A carbon brush earths the turning shaft of our screwdriver, so that no static reaches the circuit boards below. Design what holds and guides that brush in the fixed nose. It must conduct.

All radii are from the shaft's axis:
- 6.2 mm: the track on which the brush runs.
- 8.25 to 9.45 mm: a loose spacer ring with a 5.5 mm window. Your part passes through it and should keep it from turning.
- 9.5 to 12 mm: the stainless nose's wall, ending outside in a flat seat 6.4 mm across. The hole in it is yours to choose.
- 18.3 mm: end of a 7 mm wide slot in the next housing, which takes whatever stands out.

The brush is 2.5 mm in diameter and 5 mm long. Its spring is 2.4 mm across and 7 mm long when free, with 0.16 N/mm. The brush wants 0.3 to 0.6 N when new. It is fitted from outside, before the nose enters its housing. 1,500 a year.

A hollow screw does all of it: it holds, guides, closes and conducts. I turn it from brass C360, slot it and leave it uncoated.

The thread is M5 x 0.5, because it must pass a 5.5 mm window and has only 2.5 mm of wall to grip. The fine pitch puts about three turns into the 1.7 mm left beside the thread relief. The tip reaches in to radius 7.1 mm, 0.9 mm short of the track. On its way it crosses the window and so keys the spacer.

A 2.6 mm bore guides 4.1 mm of the brush's 5 mm length. Its floor lies at radius 15.4 mm, which leaves the spring 4.2 mm long: (7 - 4.2) × 0.16 = 0.45 N.

That spring room is why the head is 4.9 mm tall. At 6 mm across, it bears on the seat and has 0.5 mm a side in the slot. A screwdriver slot, 1 mm wide and 0.7 mm deep, leaves 0.8 mm of floor.

CAD program (CadQuery, mm):

```python
"""Brush holder. A hollow screw, about the face that bears on the nose."""

import cadquery as cq

EDGE = 0.3  # broken edges
HOLDER_D = 5
HOLDER_L = 4.9
HOLDER_RELIEF_D = 4.2
HOLDER_RELIEF_W = 0.8
HOLDER_BORE = 2.6
HOLDER_FLOOR = 3.4
HOLDER_HEAD_D = 6
HOLDER_HEAD = 4.9
HOLDER_SLOT = 1
HOLDER_SLOT_DEPTH = 0.7

brush_holder_profile = [
    (HOLDER_BORE / 2, -HOLDER_L),
    (HOLDER_D / 2, -HOLDER_L),
    (HOLDER_D / 2, -HOLDER_RELIEF_W),
    (HOLDER_RELIEF_D / 2, -HOLDER_RELIEF_W),
    (HOLDER_RELIEF_D / 2, 0),
    (HOLDER_HEAD_D / 2, 0),
    (HOLDER_HEAD_D / 2, HOLDER_HEAD),
    (0, HOLDER_HEAD),
    (0, HOLDER_FLOOR),
    (HOLDER_BORE / 2, HOLDER_FLOOR),
]

holder = (
    cq.Workplane("XZ")
    .polyline(brush_holder_profile)
    .close()
    .revolve(360, (0, 0), (0, 1))
    .faces("<Z")
    .edges(cq.selectors.RadiusNthSelector(-1))
    .chamfer(0.4)
    .faces(">Z")
    .edges()
    .chamfer(EDGE)
)

slot = (
    cq.Workplane("XY", origin=(0, 0, HOLDER_HEAD))
    .rect(2 * HOLDER_HEAD_D, HOLDER_SLOT)
    .extrude(-HOLDER_SLOT_DEPTH)
)

result = holder.cut(slot)
```
